Each motor has two live brass brush sleeves in an aluminium housing. This part insulates and locates one of them. 1,000 a year.

Datum: the housing's seat, 30.5 mm from the motor's axis; plus is outward.
- Port in the housing: 20 mm bore, with flats to seat on in front and behind.
- Sleeve: 12 mm outside; a 14 mm collar from +1.5 to +4.5; an 18 mm foot from -17.3 to -10, with a flat facing the rear, 8.4 mm from the sleeve's axis. It must not turn or shift.
- A 14 mm contact disc lies on the sleeve's end, from +4.5 to +5.5, and must press on brass only.
- A cap with an M16 × 1 thread clamps the disc. Its thread starts at +6.5 and its outer end lies at +10.5.
- An M3 set screw, parallel to the motor's axis at -2.3, reaches 1.5 mm into the port from the rear.
- Supply 25 V. Nothing beyond +17.

Phenolic insulates, stands heat and can be moulded straight round the sleeve, whose collar and foot then keep it from shifting. They don't keep it from turning: they give the phenolic only round surfaces to grip, and tightening the cap twists the sleeve through the disc. On a plain sleeve, only friction would resist that. The sleeve's designer is therefore asked for a straight knurl on the 12 mm outside, from -8 to 0: 0.5 mm pitch, 0.2 mm deep, and still 12 mm over its crests. The phenolic fills it with 75 ridges. Their flanks measure 75 × 0.2 × 8 = 120 mm², so even 1 N m on the cap presses them with only 1.4 N/mm². The bore, thread and outside are finished by turning and tapping.

The body is 19.95 mm across and 10 mm deep, so it slides into the port and ends at the sleeve's foot. It leaves 4 mm of phenolic between brass and housing, and 2.5 mm under the set screw. A 22 mm head forms the shoulder and leaves 3 mm of wall outside the cap's thread.

Inside, the floor lies at +3.5, so the sleeve stands 1 mm proud and the disc touches only brass. The thread is tapped down to +5.0. That is 1.5 mm deeper than the cap's thread goes, which keeps it out of the tap's unfinished turns.

A pocket 3.4 mm wide and 1.5 mm deep takes the set screw. It is milled in line with the sleeve's flat, so one screw both locks the holder and sets the brush square.

The model, in CadQuery:

```python
"""Brush holder. Moulded round its sleeve; its origin lies on the shoulder that seats on the housing."""

import cadquery as cq

EDGE = 0.3
M3_CLEAR = 3.4
SLIP = 0.05
COMMUTATOR_D = 24
BRUSH_L = 14
SPRING_L = 9
SLEEVE_D = 12
SLEEVE_GAP = 1.2
SLEEVE_COLLAR_D = 14
SLEEVE_COLLAR_H = 3
SLEEVE_PROUD = 1
DISC_T = 1
SLEEVE_FOOT_H = 7.3
KNURL_TEETH = 75  # a pitch of 0.5 round the sleeve
KNURL_W = 0.25
KNURL_H = 0.2
KNURL_L = 8
HOLDER_D = 20
HOLDER_HEAD_D = 22
HOLDER_SEAT = 30.5
KEY_R = 28.2
KEY_POCKET_H = 1.5
CAP_D = 16
CAP_PITCH = 1
CAP_L = 5
CAP_TAP = 5.5
SLEEVE_R = COMMUTATOR_D / 2 + SLEEVE_GAP
SPRING_R = COMMUTATOR_D / 2 + BRUSH_L
DISC_R = SPRING_R + SPRING_L
CAP_R = DISC_R + DISC_T
HOLDER_H, HOLDER_IN = CAP_R + CAP_L - HOLDER_SEAT, HOLDER_SEAT - SLEEVE_R - SLEEVE_FOOT_H
HOLDER_FLOOR = DISC_R - SLEEVE_PROUD - HOLDER_SEAT

collar = (
    cq.Workplane("XY", origin=(0, 0, DISC_R - HOLDER_SEAT))
    .circle(SLEEVE_COLLAR_D / 2)
    .extrude(-SLEEVE_COLLAR_H)
)
# The ridges that fill the sleeve's knurl and keep it from turning, drawn square
knurl = (
    cq.Workplane("XY")
    .polarArray(SLEEVE_D / 2, 0, 360, KNURL_TEETH)
    .rect(2 * KNURL_H, KNURL_W)
    .extrude(-KNURL_L)
)
key_pocket = (
    cq.Workplane("YZ", origin=(KEY_POCKET_H - HOLDER_D / 2, 0, KEY_R - HOLDER_SEAT))
    .circle(M3_CLEAR / 2)
    .extrude(-2 * KEY_POCKET_H)
)

holder = (
    cq.Workplane("XY")
    .circle(HOLDER_HEAD_D / 2)
    .extrude(HOLDER_H)
    .faces("<Z")
    .workplane()
    .circle((HOLDER_D - SLIP) / 2)
    .extrude(HOLDER_IN)
    .faces("<Z or >Z")
    .edges()
    .chamfer(EDGE)
    .faces(">Z")
    .workplane()
    .hole(SLEEVE_D)
    .union(knurl)
    .cut(collar)
    .faces(">Z")
    .workplane()
    .hole(CAP_D - CAP_PITCH, HOLDER_H - HOLDER_FLOOR)
    .faces(">Z")
    .workplane()
    .hole(CAP_D, CAP_TAP)
    .cut(key_pocket)
)

result = holder
```
